A dial vacuum gauge senses with a curved phosphor bronze tube, fixed at one end. This part closes the free end and hands its movement to a link.

- **Tube:** flat oval, 18 x 6 mm outside, wall 0.2 mm, straight over its last 6 mm. Datum: the centre of its end face.
- **Link joint:** an M2 shoulder screw with 3.5 mm of thread and a 1.6 mm nut. Its axis runs parallel to the 18 mm side, 11 mm from the datum toward the inside of the curve and 3.5 mm back from the end.
- **Seat for the screw's shoulder:** flat, 10.5 mm from the tube's middle, toward the dial.
- **Loads:** full vacuum inside the tube, 0.1 MPa; up to 0.4 N from the link, nearly along the tube.
- **Tightness:** leak-tight for the gauge's life, with dry air or nitrogen up to 150 °C.
- **Surroundings:** -60 to +60 °C.
- **Quantity:** 10,000 a year.

Two jobs, a tight cap and an arm for the link, come from one blank of 0.5 mm brass C260, stamped and folded. Brass solders readily to the bronze tube, and one piece leaves no joint between cap and arm.

The cap is a U that covers the tube's end and reaches 6 mm along both wide faces, with 0.2 mm on each side for solder. It is 18.6 mm wide, so 0.3 mm stands past each narrow side and carries a fillet of solder. Vacuum presses the cap onto the tube. Its floor bends with 0.75 x 0.1 x (6/0.5)² = 11 MPa.

A 5 mm wide arm turns off the cap's edge at 90° and holds a 2.1 mm hole for the M2 screw. The link loads it in its own plane: 0.4 x 7.3 mm over 2.08 mm³ is 1.4 MPa. The arm starts 0.65 mm clear of the cap's fold, so the two bends do not run into each other.

The part in OpenSCAD (millimetres):

```openscad
// Tip piece. The origin lies in the plane of the arm's rear face, 10 mm from the centre of the tube's end face toward the dial.
// +x points away from the inside of the curve, +y back along the tube, +z toward the dial.

$fn = 96;
eps = 0.01;

SOLDER_GAP = 0.1;
TUBE_W = 18;
TUBE_H = 6;
TUBE_END = 6;
TIP_EYE = [-11, 3.5];

t = 0.5;  // sheet thickness
r = 0.4;  // inside radius of the bends

inside = TUBE_H + 4 * SOLDER_GAP;
knee = -inside / 2 - t - r;
root = r - SOLDER_GAP / 2;
eye_end = TIP_EYE[0] - 3;
eye_d = 2.1;
eye_r = 2;

arm_y = 1;
cap_top = -r - 0.3;
cap_end = cap_top - TUBE_W - 0.6;
cap_r = 0.5;
notch_r = 0.25;
strap_end = cap_top - 2 * cap_r;  // the strap runs on into the cap's wall

// A U that is open towards +y, with round corners at its bottom
module channel(width, radius, end) {
    hull() {
        for (side = [-1, 1])
            translate([side * (width / 2 - radius), root])
                circle(radius);
        translate([-width / 2, root])
            square([width, end - root]);
    }
}

// The cap, folded round the tube's end
module cap() {
    intersection() {
        translate([0, 0, cap_end - eps])
            linear_extrude(cap_top - cap_end + 2 * eps)
                difference() {
                    channel(inside + 2 * t, r + t, TUBE_END + eps);
                    channel(inside, r, TUBE_END + 1);
                }

        // round corners at the open side
        translate([-inside / 2 - t - 1, 0, 0])
            rotate([90, 0, 90])
                linear_extrude(inside + 2 * t + 2)
                    hull() {
                        for (z = [cap_end + cap_r, cap_top - cap_r])
                            translate([TUBE_END - cap_r, z])
                                circle(cap_r);
                        translate([-2, cap_end])
                            square([2, cap_top - cap_end]);
                    }
    }
}

// Side view of the arm, its bend and the strap down to the cap
module arm_section() {
    translate([eye_end - eps, 0])
        square([knee - eye_end + eps, t]);
    translate([knee, -r])
        intersection() {
            difference() {
                circle(r + t);
                circle(r);
            }
            square(r + t);
        }
    translate([-inside / 2 - t, strap_end])
        square([t, -r - strap_end]);
}

// Top view of the arm, with its eye
module arm_outline() {
    difference() {
        hull() {
            for (y = [arm_y + eye_r, TUBE_END - eye_r])
                translate([eye_end + eye_r, y])
                    circle(eye_r);
            translate([knee, arm_y])
                square([r + t + 1, TUBE_END - arm_y]);
        }
        translate(TIP_EYE)
            circle(d = eye_d);
    }
}

module arm() {
    intersection() {
        translate([0, TUBE_END + 1, 0])
            rotate([90, 0, 0])
                linear_extrude(TUBE_END - arm_y + 2)
                    arm_section();
        translate([0, 0, strap_end - 1])
            linear_extrude(t - strap_end + 2)
                arm_outline();
    }
}

// Fillet in the corner between the strap and the cap
module notch_fillet() {
    translate([-inside / 2 - t, 0, 0])
        rotate([90, 0, 90])
            linear_extrude(t)
                difference() {
                    translate([arm_y - notch_r, cap_top - eps])
                        square([notch_r + eps, notch_r + eps]);
                    translate([arm_y - notch_r, cap_top + notch_r])
                        circle(notch_r);
                }
}

// An arm with an eye, and a cap that folds round the tube's end
union() {
    arm();
    notch_fillet();
    cap();
}
```
